This piece ends a robot's forearm and carries its bending wrist. Datum: where roll and bend axes cross.

- 229 mm back: the forearm's 92 mm spigot, 3 long, and eight M8 on 113.
- From the same end: a 62 mm bearing cartridge seated at 127, six M5 on 73.
- On the bend axis, one side: a reducer with a 108 mm spigot, seated at 54, twelve M5 on 120.
- Other side: a 62 mm trunnion seated at 41, six M5 at 37 mm radius, 50° apart.
- On top, 212 back and 71 up: an M8 hose clamp.

Bevel gears run inside in grease. The wrist body swings ±125° round the front, so stay within 50 mm of the bend axis at the middle, 47 at the trunnion and 70 at the reducer. At full swing it comes alongside the cartridge too: from 40 to 85 mm back, keep the wall round the cartridge within 41 mm of the roll axis. Behind that the limit widens evenly to 49 mm at 115 back, and on to 60 at 125. Loads: 1,300 N at the datum and 540 N m about either axis. 1,000 a year.

Three bores meet in one closed grease room, far out on the arm. That calls for a light cored casting, so it is sand-cast in A356, with 3 mm of stock on the machined faces.

The body narrows from the 130 mm rear flange to 80 mm round the cartridge bore, then opens to 134 mm at the reducer and 90 mm at the trunnion. That keeps the front inside the wrist's sweep. The thinnest ring is 80 mm outside and 62 inside. With 540 N m and 1,300 N at 100 mm it bends at 670,000 / 32,100 = 21 MPa, well under what heat-treated A356 bears.

Each bore has its own machined seating face, reached from the rear or from one of the two sides. Two tapped ports let grease in and out, and a small boss carries the hose clamp's thread.

The model, in CadQuery:

```python
"""Wrist housing. From the datum, x runs forward along the roll axis, y up, and z along the bend axis toward the reducer."""

import math
import cadquery as cq

PITCH = {5: 0.8, 8: 1.25}
TAP_DRILL = {5: 4.2, 8: 6.8}
DRILL_POINT = 118
STOCK = 3  # on a casting's machined faces
LEAD_IN, O_RING_LEAD = 0.5, 1


def to_x(x, y=0, z=0, way=1):
    return cq.Plane((x, y, z), (0, 1, 0), (way, 0, 0))


def to_y(x, y, z, way=1):
    return cq.Plane((x, y, z), (1, 0, 0), (0, way, 0))


def to_z(x, y, z, way=1):
    return cq.Plane((x, y, z), (1, 0, 0), (0, 0, way))


def polar(radius, angle):
    return radius * math.cos(math.radians(angle)), radius * math.sin(math.radians(angle))


def circle_of(count, diameter):
    return [polar(diameter / 2, (180 + 360 * k) / count) for k in range(count)]


def round_about(radius, angle):
    """A plane that looks outward from a round face."""
    return cq.Plane((*polar(radius, angle), 0), (*polar(1, angle + 90), 0), (*polar(1, angle), 0))


def revolved(corners, plane):
    """Revolves the corners (radius, z) about the plane's normal; a third number rounds that corner."""
    points = [c[:2] for c in corners]
    outline = cq.Sketch().polygon([*points, points[0]])
    for x, y, radius in (c for c in corners if len(c) == 3):
        outline = outline.reset().vertices(cq.selectors.NearestToPointSelector((x, y, 0))).fillet(radius)
    half = cq.Plane(plane.origin, plane.xDir, -plane.yDir)
    return cq.Workplane(half).placeSketch(outline.reset()).revolve(360, (0, 0, 0), (0, 1, 0))


def seat(plane, d, depth, lead=0):
    """A machined round face, recess or bore. Its floor lies on the plane."""
    r = d / 2
    mouth = [(r, depth - lead), (r + lead, depth)] if lead else [(r, depth)]
    return revolved([(0, 0), (r, 0), *mouth, (0, depth)], plane)


def holes(plane, at, d, depth, tap=0, thread=0):
    """Holes from the plane inward. A tapped one has its major diameter as deep as the thread."""
    r = d / 2
    wall = [(tap / 2, 0), (tap / 2, -thread), (r, -thread)] if tap else [(r, 0)]
    tip = -depth - r / math.tan(math.radians(DRILL_POINT / 2))
    hole = revolved([(0, 0), *wall, (r, -depth), (0, tip)], cq.Plane.XY()).val()
    return cq.Workplane(plane).pushPoints(at).eachpoint(lambda loc: hole.moved(loc), useLocalCoordinates=True)


def tapped(plane, at, m, thread):
    return holes(plane, at, TAP_DRILL[m], thread + math.ceil(2.5 * PITCH[m]), m, thread)


def screw_holes(plane, at, m, length, grip):
    """Tapped holes for a set of cap screws."""
    return tapped(plane, at, m, length - grip + math.ceil(1.6 * PITCH[m]))


PLUG_D, PLUG_LENGTH = 9.728, 8  # DIN 906 R1/8
REDUCER_BODY_D, REDUCER_LENGTH, REDUCER_SEAT = 108, 54, 42  # cycloidal reducer, 45 to 1, 245 N m
J5_FACE = 96
J5_SEAT = J5_FACE - REDUCER_SEAT
NOSE_BORE = 62
CARTRIDGE_SEAT = 127
TRUNNION_SEAT = 41
HOSE_STUD = 12
NOSE_BACK = -229
FOREARM_SPIGOT = 92
NOSE = ((0, NOSE_BACK - STOCK), (65, NOSE_BACK - STOCK), (66, -160, 60), (55, -131), (40, -100, 40), (40, 0), (0, 0))
NOSE_HUB, HOSE_POST_X, HOSE_POST_Y = 90, -212, 71
HOSE_POST = to_y(HOSE_POST_X, HOSE_POST_Y, 0)

# casting
hub, raw = NOSE_HUB / 2, NOSE_BORE / 2 - STOCK
nose = (
    revolved(NOSE, cq.Plane((0, 0, 0), (0, -1, 0), (1, 0, 0)))
    .union(revolved([(0, -TRUNNION_SEAT - STOCK), (hub, -TRUNNION_SEAT - STOCK), (hub, 24, 6), (67, 37, 3), (67, J5_SEAT + STOCK), (0, J5_SEAT + STOCK)],
                    cq.Plane((0, 0, 0), (*polar(1, 40), 0), (0, 0, 1))))
    .union(revolved([(0, -14), (16, -14), (13, 0, 1), (0, 0)], HOSE_POST))
    .cut(revolved([(0, -240), (44, -240), (44, -CARTRIDGE_SEAT - STOCK), (raw, -CARTRIDGE_SEAT - STOCK), (raw, -40), (31.5, -36), (31.5, -10), (0, -10)], to_x(0)))
    .cut(revolved([(0, -50), (raw, -50), (raw, -33), (32.5, -32), (32.5, 44), (51, 44), (51, 60), (0, 60)], cq.Plane.XY()))
)

# back: forearm face and pilot, cartridge flange, forearm screws
nose = (
    nose.cut(seat(to_x(NOSE_BACK, way=-1), 136, STOCK + 1))
    .cut(seat(to_x(NOSE_BACK + 5, way=-1), FOREARM_SPIGOT, 5, LEAD_IN))
    .cut(seat(to_x(-CARTRIDGE_SEAT, way=-1), 87, STOCK + 1))
    .cut(screw_holes(to_x(NOSE_BACK, way=-1), circle_of(8, 113), 8, 30, 14))
)

# deep: cartridge bore
nose = nose.cut(seat(to_x(-34, way=-1), NOSE_BORE, CARTRIDGE_SEAT - 34, LEAD_IN))

# far: bolting face, ledge, spigot bore and tapped holes for the reducer's case
depth = REDUCER_LENGTH - REDUCER_SEAT + 1
nose = (
    nose.cut(seat(to_z(0, 0, J5_SEAT), 138, STOCK + 1))
    .cut(seat(to_z(0, 0, J5_SEAT - depth), REDUCER_BODY_D - 3 * STOCK, STOCK))
    .cut(seat(to_z(0, 0, J5_SEAT - depth), REDUCER_BODY_D, depth, O_RING_LEAD))
    .cut(screw_holes(to_z(0, 0, J5_SEAT), circle_of(12, 120), 5, 25, 16))
)

# near: trunnion face, bore and screws
nose = (
    nose.cut(seat(to_z(0, 0, -TRUNNION_SEAT, -1), NOSE_HUB + 4, STOCK + 1))
    .cut(seat(to_z(0, 0, -30, -1), NOSE_BORE, TRUNNION_SEAT - 30, LEAD_IN))
    .cut(screw_holes(to_z(0, 0, -TRUNNION_SEAT, -1), [polar(37, a) for a in range(-125, 126, 50)], 5, 12, 3.5))
)

# jig: cartridge screws and hose clamp
nose = (
    nose.cut(screw_holes(to_x(-CARTRIDGE_SEAT, way=-1), circle_of(6, 73), 5, 16, 8))
    .cut(tapped(HOSE_POST, [(0, 0)], 8, HOSE_STUD + 2))
)
for angle in (60, -60):  # grease in and out for both mitre pairs and the J5 reducer
    nose = nose.cut(holes(round_about(NOSE_HUB / 2, angle), [(0, 0)], 8.8, 16, PLUG_D, PLUG_LENGTH + 3))

# home mark, one of a pair across a joint; they stand in line at that axis's zero
nose = nose.cut(holes(to_y(0, 67, J5_SEAT - 7), [(0, 0)], 4, 2.5))

result = nose
```
